One side of a robot's soil scoop, three a year, has to tie mount, curved back and lip together, and carry the hook by which the 3 kg scoop is parked. From the mount's back face (u, forward) and the tool's axis (v, up), M5 threads lie in the mount at u 6, v 124, 94, 58, 46, 10 and −2, and in a bar behind the lip at u 290, v −17, −33 and −49; the back's tabs have M3 holes at (30, 130), (143, 134), (209, 106) and (259, 51), and the hook M4 threads at u 31, 74 and 117, v 114. The back's outer line lies 13 mm outside its tab holes and ends at (297, −55); digging pushes the lip with up to 800 N across the tool's axis, half of it on this side, in abrasive soil.

The main forces run in the side's own plane, so a thin flat plate will do: 1.5 mm 6061-T6, laser cut with its sixteen holes. Being flat and screwed on, it can be replaced when worn.

The edge follows the back's outer line, so the plate covers the back's edge and keeps the soil in, but for a trickle through the 2 × 5 mm reliefs at the ends of the back's tabs. The lower edge is a shallow arch from the mount to the lip, which leaves the scoop open for filling.

The plate is deepest at the mount, where it has to be. Just ahead of the mount's screws it is about 148 mm deep and sees 400 N × 285 mm = 114 N m, or 21 MPa. The screws of back and bar hold it flat between.

The thinnest walls are 3.25 mm, from the bar's lowest M5 hole to the plate's end at the lip, and from the mount's lower M5 holes to the plate's back edge. Those are the plate's most delicate spots, though the bar's end and the mount back them there.

The model, in build123d:

```python
"""Hanger side. x runs forward along the tool's axis (called z below), with the mount's back face, u 0, at x 196; y is v."""

import math
from build123d import *

CLEAR = {3: 3.4, 4: 4.5, 5: 5.5, 6: 6.6, 8: 9, 10: 11}  # clearance holes
GRAPPLE_FACE = 152
FIXTURE_H = 44
SCOOP_T = 2
SCOOP_SIDE_T = 1.5
MOUNT_T = 12
MOUNT_SCREWS_Y = (124, 94, 58, 46, 10, -2)  # the two close pairs lie in the mount's ribs
SCOOP_Z = GRAPPLE_FACE + FIXTURE_H
SCOOP_START, SCOOP_RISE = (SCOOP_Z - 14, 128), 40
SCOOP_STRAIGHTS, SCOOP_BENDS = (14, 152, 112, 60), ((38, 22), (50, 57), (42, 60))
TAB_INSET = 10
TAB_SCREW = 13
LIP_BAR_END = (16, 10)
LIP_BAR_SCREWS = (6, 22, 38)
HANGER_Z = 270
HANGER_Y = 100
HANGER_FOOT = (8, 20)
HANGER_SCREWS_X = (-43, 0, 43)
FLIP = Rot(180, 0, 0)


def polar(r, degrees):
    return r * math.cos(math.radians(degrees)), r * math.sin(math.radians(degrees))


def scoop_path():
    """The straights of the scoop's back, outside: start (z, y), heading and length."""
    point, heading, straights = Vector(SCOOP_START), SCOOP_RISE, []
    for length, (turn, radius) in zip(SCOOP_STRAIGHTS, SCOOP_BENDS + ((0, 0),)):
        straights.append((point, heading, length))
        point = point + Vector(polar(length, heading)) + Vector(polar(radius, heading - 90)) + Vector(polar(radius, heading - turn + 90))
        heading -= turn
    return straights


def scoop_line(inset):
    """The back's line, inset from its outside."""
    ends = [(p + (n := Vector(polar(inset, h - 90))), p + n + Vector(polar(length, h)), Vector(polar(1, h))) for p, h, length in scoop_path()]
    return [Edge.make_line(a, b) for a, b, _ in ends] + [Edge.make_tangent_arc(b, way, a) for (_, b, way), (a, _, _) in zip(ends, ends[1:])]


*SCOOP_TABS, SCOOP_END = [Pos(p) * Rot(0, 0, h) for p, h, _ in scoop_path()[1:]]
TAB_SCREWS = [(tab * Pos(x, -TAB_SCREW)).position for tab, length in zip(SCOOP_TABS, SCOOP_STRAIGHTS[1:]) for x in (TAB_INSET + 9, length - TAB_INSET - 9)]
MOUNT_SCREWS = [Vector(SCOOP_Z + MOUNT_T / 2, y) for y in MOUNT_SCREWS_Y]
SCOOP_MOUTH = (SCOOP_END * Pos(SCOOP_STRAIGHTS[-1], 0)).position
BAR_END_SCREWS = [SCOOP_MOUTH + Vector(-SCOOP_T - LIP_BAR_END[1] / 2, y) for y in LIP_BAR_SCREWS]
HANGER_SCREWS = [Pos(x, sum(HANGER_FOOT) / 2) * FLIP for x in HANGER_SCREWS_X]
hanger = True

with BuildPart() as side:
    with BuildSketch():
        with BuildLine():
            add(scoop_line(0))
            heel = Polyline(SCOOP_START, (SCOOP_Z - 28, 98), (SCOOP_Z, 52), (SCOOP_Z, -10), (SCOOP_Z + 80, 10))
            arch = ThreePointArc(heel @ 1, (SCOOP_Z + 205, 3), SCOOP_MOUTH - Vector(14, 0))
            Line(arch @ 1, SCOOP_MOUTH)
        make_face()
        hanger_screws = [(HANGER_Z - p.position.X, HANGER_Y + p.position.Y) for p in HANGER_SCREWS if hanger]
        for points, m in ((TAB_SCREWS, 3), (MOUNT_SCREWS + BAR_END_SCREWS, 5), (hanger_screws, 4))[:2 + hanger]:
            with Locations(*points):
                Circle(CLEAR[m] / 2, mode=Mode.SUBTRACT)
    extrude(amount=SCOOP_SIDE_T)

result = side.part
```
